Design the roof over the tunnel in which our rice machine's tray slides. It keeps splashes from the tray out of the drive bay above, and carries the tray's home sensor.

Datum: x from the middle, y from the machine's nose, z from the counter.
- Side walls: inner faces at x = ±128, each with 4.5 mm holes at y 364 and 392, z 81. Screws come from outside.
- Front partition: rear face at y 238, lower edge at z 69. Rear panel: face at y 424.
- Below: the tray reaches z 61.5. Rails along both walls, 6 mm wide, reach z 68.1 and run back to y 400.
- Above: the knife drive's slider comes down to z 73.3, within x ±47 and from y 238 to 253. Motors hang down to z 79 forward of y 335. Behind that, the strips along the walls are free up to z 90.
- Sensor: two 3 mm studs at (53, 380) and (67, 380). It reads a magnet in the tray, below the roof.

It bears no load but the sensor. Damp, with vinegar. 1,200 a year.

A flat roof with a magnet to be read through it calls for a thin, non-magnetic sheet that stands vinegar: 2 mm stainless 304, cut by laser and folded.

Its underside lies at z 70, 1.9 mm above the rails and 8.5 mm above the tray. Its top, at z 72, passes 1.3 mm under the knife drive's slider, so nothing may stand up from the sheet there, sealant included. The front partition hangs 1 mm lower, so drips fall off its edge instead of creeping under the roof.

The sheet measures 255.6 x 185.6 mm and stops 0.2 mm short of walls, partition and rear panel. Those slits remain unless sealant fills them.

Two flanges carry clinch nuts for the wall screws, in 5.4 mm holes at z 81. They lie flat against the walls, 256 mm across and with no gap, so the roof goes in before the second side wall is put on. They fold upward, because folded down they would hit the rails. They run only from y 350 to 402, behind the motors. With M4 screws in 4.5 mm holes only 28 mm apart, the front edge could tip by 2.5 mm, down on to the rails or up into the slider. So 2 mm strips are laid on the rails, and the roof is held down on them while the screws are tightened. The strips are then drawn out to the rear, before the rear panel goes on, since the partition leaves only 0.9 mm above the rails. Notches 2 mm long at each end let the bend form cleanly, at the price of four small openings.

The model, in CadQuery:

```python
"""Deck. x and y are the machine's; z = 0 is the sheet's underside, which lies 70 above the counter."""

from math import cos, radians, sin
import cadquery as cq

SHEET, BEND_R = 2, 2
WET = 128  # the inner walls' faces in the food zone
BETWEEN = WET - SHEET - BEND_R
CAVITY_Y = 236
FLANGE_LEG = 14
FLANGE_HOLE = 7
DECK_SCREWS_Y = (364, 392)
SEALED = WET - 0.2
RELIEF = 2
PANEL_Y = 424
SENSOR_PITCH = 14
DECK_SENSOR = (60, 380)
STUD3 = 3
NUT4 = 5.4


def side_flanges(y0, y1, screws, length=FLANGE_LEG, hole=FLANGE_HOLE):
    """Two flanges for clinch nuts, which lie against the inner walls."""
    bend_z = SHEET + BEND_R
    tip = bend_z + length
    s, c = sin(radians(45)), cos(radians(45))
    flange = (
        cq.Workplane("XZ", origin=(0, y1, 0))
        .moveTo(BETWEEN, 0)
        .threePointArc((BETWEEN + bend_z * s, bend_z - bend_z * c), (WET, bend_z))
        .lineTo(WET, tip)
        .lineTo(WET - SHEET, tip)
        .lineTo(WET - SHEET, bend_z)
        .threePointArc((BETWEEN + BEND_R * s, bend_z - BEND_R * c), (BETWEEN, SHEET))
        .close()
        .extrude(y1 - y0)
        .edges("|X and >Z")
        .fillet(2)
    )
    nuts = (
        cq.Workplane("YZ")
        .pushPoints([(y, bend_z + hole) for y in screws])
        .circle(NUT4 / 2)
        .extrude(WET + 1, both=True)
    )
    return flange.mirror("YZ", union=True).cut(nuts)


def sealed_panel(y0, y1, flange_from, flange_to):
    """A panel that reaches both inner walls, but for the stretch where its flanges are folded."""
    half = [
        (SEALED, y0),
        (SEALED, flange_from - RELIEF),
        (BETWEEN, flange_from - RELIEF),
        (BETWEEN, flange_to + RELIEF),
        (SEALED, flange_to + RELIEF),
        (SEALED, y1),
    ]
    return cq.Workplane("XY").polyline([*half, *((-x, y) for x, y in half[::-1])]).close().extrude(SHEET)


flanges = DECK_SCREWS_Y[0] - 14, DECK_SCREWS_Y[1] + 10
sensor_holes = (
    cq.Workplane("XY", origin=(*DECK_SENSOR, 0))
    .rarray(SENSOR_PITCH, 1, 2, 1)
    .circle(STUD3 / 2)
    .extrude(SHEET)
)

# the roof of the tray's tunnel; the front partition hangs below its front edge, and sheds drips
deck = (
    sealed_panel(CAVITY_Y + SHEET + 0.2, PANEL_Y - 0.2, *flanges)
    .union(side_flanges(*flanges, DECK_SCREWS_Y))
    .cut(sensor_holes)
)

result = deck
```
